Upper half of a folding quadcopter arm, which holds a motor and a rotor; 800,000 a year fit all four corners. With x from the hinge axis and z from the motor's axis, where the lower half meets it, the hinge post tapers from about 3.8 to 3.7 mm; the motor, 7 mm across, lies from x 13.6 to 29.6 with a 2.5 mm nose; at x 36.6 a bush of 3 mm, 1.5 mm long, carries the rotor shaft, with its 4 mm flange facing down at z 3.05 over a gear 8.7 mm across. Screws of 1.4 mm come up at x 8.3 and 43.8, a sprung finger above z 1.2 presses on the root's back 3.1 mm from the hinge and must hold the arm at both ends of a 95° or 107° swing, and the rotor lifts 0.3 N and may be pushed sideways with 10 N.

Four corners and two swings would suggest several arms. Making the half symmetrical about its length lets one ABS moulding serve them all.

- Walls are 1.05 mm. Three ribs bored 6.9 mm nip the 7 mm motor when the screws draw the halves together. A bulkhead at each end leaves it about 0.1 mm of play.
- Six slots, 1.2 x 5.6 mm, cool the motor. The ribs stand between them.
- The end widens to a housing of 5.7 mm radius, 0.3 mm clear of the gear inside, and 0.24 mm where the roof's rounded edge comes down past the gear's upper rim. A turret on it gives the bush a seat of 2.96 mm, a press fit.
- On the root's back a lobe 76° wide stands 0.65 mm over its flanks. The finger rests against one corner of it when the arm is open, and against the other when it is folded.
- A spigot at the root and a step at the tip, both 1.4 mm deep, locate the lower half and lengthen the screws' grip.

The model, in CadQuery:

```python
"""Arm top."""

from math import cos, hypot, radians, sin, sqrt, tan
import cadquery as cq

WALL = 1
DRAFT = 0.6
ARM_L, ARM_R, ARM_EDGE_R, ARM_WALL = 36.6, 4.6, 3, 1.05
HOUSING_R, FLARE_R = 5.7, 30
CUFF_X, CUFF_R, CUFF_EDGE_R = 10.2, 4.8, 2.4
KNUCKLE_R, KNUCKLE_FLARE, KNUCKLE_CORNER_X, KNUCKLE_X, KNUCKLE_TOP = 3.65, 13, 4.8, 5.8, 5.1
VENT_X, VENT_PITCH, VENT_W, VENT_L, VENT_COUNT = 14.2, 2.6, 1.2, 5.6, 6
EAR_X, EAR_R, EAR_TOP = ARM_L + 7.2, 2.1, 2.7
TURRET_R = 2.5
TURRET_TOP = 6
ARM_SCREW_XS = (8.3, EAR_X)
SPIGOT_D = 3.1
SPIGOT_H = 1.4
POST_D = 3.86
POST_TAPER = 0.18
EYE_PLAY = 0.12
EYE_D = POST_D + EYE_PLAY
CAM_BASE_R, CAM_HALF, CAM_END, CAM_H = 3, 38, 76, 2.7  # detent lobe on the back of the knuckle
MOTOR_D = 7
MOTOR_L = 16
MOTOR_NOSE_D = 2.5
MOTOR_X, MOTOR_NIP = ARM_L - 7, 0.1
CRADLE_XS = [VENT_X + k * VENT_PITCH for k in (0.5, 2.5, 4.5)]
BUSH_SEAT_D = 2.96
SMALL_PILOT = 1.1


def polar(r, angle):
    return r * cos(radians(angle)), r * sin(radians(angle))


def cone(r0, r1, height, x=0, z=0):
    """An upright cone, r0 at its foot on (x, 0, z)."""
    return cq.Workplane(obj=cq.Solid.makeCone(r0, r1, height, cq.Vector(x, 0, z)))


def beam(depth):
    """Half the motor tube and gear housing, so far inside its outer face."""
    half_w, r = ARM_R - depth, HOUSING_R - depth
    left = KNUCKLE_CORNER_X - 1
    # the flare is tangent to the tube's side and to the housing
    reach, rise = HOUSING_R + FLARE_R, ARM_R + FLARE_R
    run = sqrt(reach**2 - rise**2)
    flare_x = ARM_L - run
    touch_x, touch_y = ARM_L - r * run / reach, r * rise / reach
    return (
        cq.Workplane("XY")
        .moveTo(left, half_w)
        .lineTo(flare_x, half_w)
        .tangentArcPoint((touch_x, touch_y), relative=False)
        .threePointArc((ARM_L + r, 0), (touch_x, -touch_y))
        .tangentArcPoint((flare_x, -half_w), relative=False)
        .lineTo(left, -half_w)
        .close()
        .extrude(ARM_R - depth)
        .faces(">Z")
        .edges("not <X")
        .fillet(ARM_EDGE_R - depth)
    )


def knuckle(depth, high):
    r = KNUCKLE_R - depth
    start, x = polar(r, 90 + KNUCKLE_FLARE), KNUCKLE_CORNER_X - depth * 0.8
    corner = (x, start[1] + (x - start[0]) * tan(radians(KNUCKLE_FLARE)))
    outline = (
        cq.Sketch()
        .arc(start, (-r, 0), (start[0], -start[1]))
        .segment((start[0], -start[1]), (x, -corner[1]))
        .arc((x, -corner[1]), (KNUCKLE_X - depth, 0), corner)
        .segment(corner, start)
        .assemble()
        .vertices(">X")
        .fillet(0.6)
        .reset()
    )
    root = cq.Workplane("XY").placeSketch(outline).extrude(high - depth, taper=DRAFT)
    if not depth:
        root = root.faces(">Z").edges().fillet(0.4)
    return root


def arm_half(knuckle_high, hollow_root):
    """What both halves share; it opens toward -z."""
    room = beam(ARM_WALL if False else WALL * ARM_WALL).union(knuckle(ARM_WALL, CUFF_R))
    if not hollow_root:
        eye_wall = EYE_D / 2 + WALL
        room = room.cut(
            cq.Workplane("XZ")
            .polyline([
                (-KNUCKLE_R, 0),
                (eye_wall, 0),
                (eye_wall + ARM_R * tan(radians(DRAFT)), ARM_R),
                (-KNUCKLE_R, ARM_R),
            ])
            .close()
            .extrude(HOUSING_R, both=True)
        )
    # cradle ribs and the bulkheads at the motor's ends
    for x, bore in [(x, MOTOR_D - MOTOR_NIP) for x in CRADLE_XS] + [
        (MOTOR_X + 0.07 + ARM_WALL / 2, MOTOR_NOSE_D + 0.3),
        (MOTOR_X - MOTOR_L - 0.07 - ARM_WALL / 2, MOTOR_D - 1.8),
    ]:
        rib = cq.Workplane("XY", origin=(x, 0, 0)).rect(ARM_WALL, 2 * HOUSING_R).extrude(ARM_R, taper=-DRAFT)
        rib = rib.cut(cq.Workplane("YZ", origin=(x, 0, 0)).circle(bore / 2).extrude(WALL, both=True))
        room = room.cut(rib)

    vents = (
        cq.Workplane("XY", origin=(0, 0, ARM_R / 2))
        .pushPoints([(VENT_X + k * VENT_PITCH, 0) for k in range(VENT_COUNT)])
        .slot2D(VENT_L, VENT_W, 90)
        .extrude(ARM_R)
    )
    return (
        cq.Workplane("XY", origin=(KNUCKLE_CORNER_X - 0.3, 0, 0))
        .box(CUFF_X - KNUCKLE_CORNER_X + 0.3, 2 * CUFF_R, CUFF_R - 0.01, centered=(False, True, False))
        .faces(">Z")
        .edges("|X")
        .fillet(CUFF_EDGE_R)
        .union(beam(0))
        .union(knuckle(0, knuckle_high))
        .cut(room)
        .cut(vents)
    )


def ear_plan(height):
    length = EAR_X - ARM_L - HOUSING_R + 0.7
    root = cq.Workplane("XY", origin=(EAR_X - length / 2, 0, 0)).rect(length, 2 * EAR_R - 0.4).extrude(height)
    return cq.Workplane("XY", origin=(EAR_X, 0, 0)).circle(EAR_R).extrude(height).union(root)


def ear_step(height):
    """Where the seam steps down at the ear, to locate the halves."""
    outer = (
        cq.Workplane("XY", origin=(EAR_X - 0.9 + 1.5 * EAR_R, 0, 0))
        .rect(3 * EAR_R, 3 * EAR_R)
        .extrude(height)
    )
    return cq.Workplane("XY", origin=(EAR_X, 0, 0)).circle(1.4).extrude(height).union(outer)


def cam_reliefs():
    """The detent's lobe is what these leave standing."""
    r0, r1, high = CAM_BASE_R, KNUCKLE_R + 1, KNUCKLE_TOP + 0.1
    lean = high * tan(radians(DRAFT))
    reliefs = (
        cq.Workplane("XZ")
        .polyline([(r0, 0), (r1, 0), (r1, high), (r0 - lean, high)])
        .close()
        .revolve(360, (0, 0, 0), (0, 1, 0))
    )
    # drafted flanks at both ends of the sector
    size = r1 + 1
    for angle, side in ((180 + CAM_HALF, 1), (180 + CAM_END, -1)):
        x, y = polar(1, angle)
        reliefs = reliefs.intersect(
            cq.Workplane(cq.Plane((0, 0, 0), (-y, x, 0), (x, y, 0)))
            .polyline([(0, 0), (side * size, 0), (side * size, high), (-side * lean, high)])
            .close()
            .extrude(size)
        )
    a0, a1 = 180 - CAM_HALF - 2, 180 + CAM_HALF + 2
    above = (
        cq.Workplane("XY", origin=(0, 0, CAM_H))
        .moveTo(*polar(r0, a0))
        .lineTo(*polar(r1, a0))
        .threePointArc((-r1, 0), polar(r1, a1))
        .lineTo(*polar(r0, a1))
        .threePointArc((-r0, 0), polar(r0, a0))
        .close()
        .extrude(KNUCKLE_TOP - CAM_H + 0.1)
    )
    return reliefs.mirror("XZ", union=True).union(above)


def lead_grip(gap):
    """A rib from the screw boss to both walls. Those of the two halves nip the motor's leads between them."""
    inside = ARM_R - ARM_WALL + 0.2
    return (
        cq.Workplane("XY", origin=(ARM_SCREW_XS[0], 0, gap))
        .rect(ARM_WALL, 2 * inside)
        .extrude(inside - gap, taper=-DRAFT)
    )


# turret for the upper bush
turret = (
    cq.Workplane("XZ")
    .polyline([
        (ARM_L + TURRET_R + 0.7, ARM_R - 0.3),
        (ARM_L + TURRET_R + 0.7, ARM_R - 0.5),
        (ARM_L, ARM_R - 0.5),
        (ARM_L, TURRET_TOP),
        (ARM_L + TURRET_R - 0.3, TURRET_TOP),
        (ARM_L + TURRET_R - 0.05, TURRET_TOP - 0.25),
        (ARM_L + TURRET_R, ARM_R + 0.5),
    ])
    .close()
    .revolve(360, (ARM_L, 0, 0), (ARM_L, 1, 0))
)

top = (
    arm_half(KNUCKLE_TOP, False)
    .union(turret)
    .union(ear_plan(ARM_WALL))
    .union(cone(1.65, 1.55, EAR_TOP, EAR_X))
    # boss and spigot
    .union(cone(SPIGOT_D / 2, SPIGOT_D / 2 + 0.05, ARM_R - 0.5, ARM_SCREW_XS[0]))
    .union(cone(SPIGOT_D / 2 - 0.03, SPIGOT_D / 2, SPIGOT_H, ARM_SCREW_XS[0], -SPIGOT_H))
    .union(lead_grip(0))
    .edges("<Z")
    .chamfer(0.2)
    .union(ear_plan(-SPIGOT_H).intersect(ear_step(-SPIGOT_H)))
)
for x in ARM_SCREW_XS:
    top = top.cut(cone(SMALL_PILOT / 2 + 0.02, SMALL_PILOT / 2 - 0.02, 3.45, x, -SPIGOT_H))
top = (
    top.cut(cam_reliefs())
    .cut(cone(EYE_D / 2 - 0.02, (EYE_D - POST_TAPER) / 2 - 0.01, KNUCKLE_TOP))
    .cut(cone(EYE_D / 2 - 0.15, EYE_D / 2 + 0.2, 0.35, z=KNUCKLE_TOP - 0.35))
    .cut(cq.Workplane("XY", origin=(ARM_L, 0, 0)).circle(BUSH_SEAT_D / 2).extrude(TURRET_TOP + 1))
)

result = top
```
